Where the cable enters a subsea servo, water at 5 MPa (7.5 at proof) must stop, both round the fitting and along the cable. Design the fitting; 600 a year, in salt water.

Datum: the aluminium cover's side face at the port's centre, outward positive.
- Port: Ø11; toward the cover's joint it opens into the dry room 4.5 mm down.
- Two M3 threads, 10 mm either side of the centre, 5.8 deep, for M3 x 8 stainless cap screws, heads Ø5.5.
- O-ring available: 8.5 x 1.5.
- Cable: Ø6 polyurethane jacket, four cores of 1.1. It will be potted in the fitting with epoxy.
- A polyurethane sleeve will be moulded over the fitting's outer end and the cable, and needs a hold on it.

At right angles to the screw line, the cover's joint lies 9 mm from the centre.

Two leak paths, two answers. Round the fitting, a 10.88 spigot, 4 long, ends 0.5 short of the port's opening and carries the O-ring in a groove Ø8.6 x 2. The cord is squeezed from 1.5 to 1.2, or 20%. Along the cable, a 6.5 bore holds 10.5 mm of epoxy round jacket and cores. At proof the sea pushes it with 250 N, only 1.2 MPa on the bond, and a ledge at the 5.3 exit backs it. Epoxy round a core can't stop water inside it, so within the potting each core is bared and tinned for 3 mm, clear of its neighbours. A cut cable then can't lead the sea in along the strands.

The flange is a diamond, 3 thick: radius 8 in the middle, inside the 9 mm limit, and radius 3 round each screw.

Outside, an 8.4 neck reaches to 7.5 mm. Its groove, Ø7.8 x 1.5, locks the moulded sleeve, whose root sits in an Ø11 recess.

Neck and spigot are turned from 6061-T6, then outline, recess and holes are milled. Anodising protects it, and the same alloy as the cover avoids a galvanic pair between the two. The stainless screws do make one with the aluminium, so thread lock fills their threads and sealant goes under their heads.

The model, in CadQuery:

```python
"""Cable flange. Z points out along the cable, from the cover's face."""

import math
import cadquery as cq

EDGE_BREAK = 0.3
LEAD_IN = 0.3
CLEARANCE = {2: 2.4, 2.5: 2.9, 3: 3.4}
FLANGE_PITCH = 20
FLANGE_THICKNESS = 3
FLANGE_RADIUS = 8
EAR_RADIUS = 3
SLEEVE_SEAT_D, SLEEVE_SEAT = 11, 1
PORT_D = 11
SPIGOT_PLAY = 0.12
SPIGOT_LENGTH = 4
PORT_GROOVE_D = 8.6
PORT_GROOVE_FROM = 1
PORT_GROOVE_WIDTH = 2
FLANGE_NECK_D, FLANGE_NECK_END, FLANGE_BORE, CORE_EXIT_D = 8.4, 7.5, 6.5, 5.3
ANCHOR_D, ANCHOR_FROM, ANCHOR_WIDTH = 7.8, 4.5, 1.5
POTTING_FROM = -3


def half_section(*points):
    """The half section of a round piece, from (diameter, z) corners."""
    return cq.Workplane("XZ").polyline([(d / 2, z) for d, z in points]).close()


def polar(r, degrees):
    return r * math.cos(math.radians(degrees)), r * math.sin(math.radians(degrees))


def flange_corners(by=0):
    """Where the flange's straight sides leave its middle and an ear, in the first quadrant, with the outline grown by so much."""
    slope = math.degrees(math.acos((FLANGE_RADIUS - EAR_RADIUS) / (FLANGE_PITCH / 2)))
    x, y = polar(EAR_RADIUS + by, slope)
    return polar(FLANGE_RADIUS + by, slope), (FLANGE_PITCH / 2 + x, y)


def flange_neck():
    """(diameter, z) corners of the neck from the floor of the sleeve's seat, with the groove that anchors the sleeve."""
    d, anchor_end = FLANGE_NECK_D, ANCHOR_FROM + ANCHOR_WIDTH
    return [(d, FLANGE_THICKNESS - SLEEVE_SEAT), (d, ANCHOR_FROM), (ANCHOR_D, ANCHOR_FROM), (ANCHOR_D, anchor_end), (d, anchor_end), (d, FLANGE_NECK_END)]


(ax, ay), (bx, by) = flange_corners()
spigot, groove_end = PORT_D - SPIGOT_PLAY, PORT_GROOVE_FROM + PORT_GROOVE_WIDTH
ear_end = FLANGE_PITCH / 2 + EAR_RADIUS

flange = (
    cq.Workplane("XY")
    .moveTo(bx, by)
    .lineTo(ax, ay)
    .threePointArc((0, FLANGE_RADIUS), (-ax, ay))
    .lineTo(-bx, by)
    .threePointArc((-ear_end, 0), (-bx, -by))
    .lineTo(-ax, -ay)
    .threePointArc((0, -FLANGE_RADIUS), (ax, -ay))
    .lineTo(bx, -by)
    .threePointArc((ear_end, 0), (bx, by))
    .close()
    .extrude(FLANGE_THICKNESS)
    .faces(">Z").edges().chamfer(EDGE_BREAK)
    .faces(">Z").workplane(origin=(0, 0, FLANGE_THICKNESS))
    .circle(SLEEVE_SEAT_D / 2)
    .cutBlind(-SLEEVE_SEAT)
)

# Spigot with its O-ring groove, and the neck under the sleeve
core = half_section(
    (0, -SPIGOT_LENGTH), (spigot - 2 * LEAD_IN, -SPIGOT_LENGTH), (spigot, LEAD_IN - SPIGOT_LENGTH), (spigot, -groove_end), (PORT_GROOVE_D, -groove_end),
    (PORT_GROOVE_D, -PORT_GROOVE_FROM), (spigot, -PORT_GROOVE_FROM), (spigot, 0), *flange_neck(), (0, FLANGE_NECK_END),
).revolve(360, (0, 0), (0, 1))

result = (
    flange.union(core)
    .faces(">Z").workplane(origin=(0, 0, FLANGE_NECK_END))
    .cboreHole(CORE_EXIT_D, FLANGE_BORE, FLANGE_NECK_END - POTTING_FROM)
    .rarray(FLANGE_PITCH, 1, 2, 1)
    .hole(CLEARANCE[3])
)
```
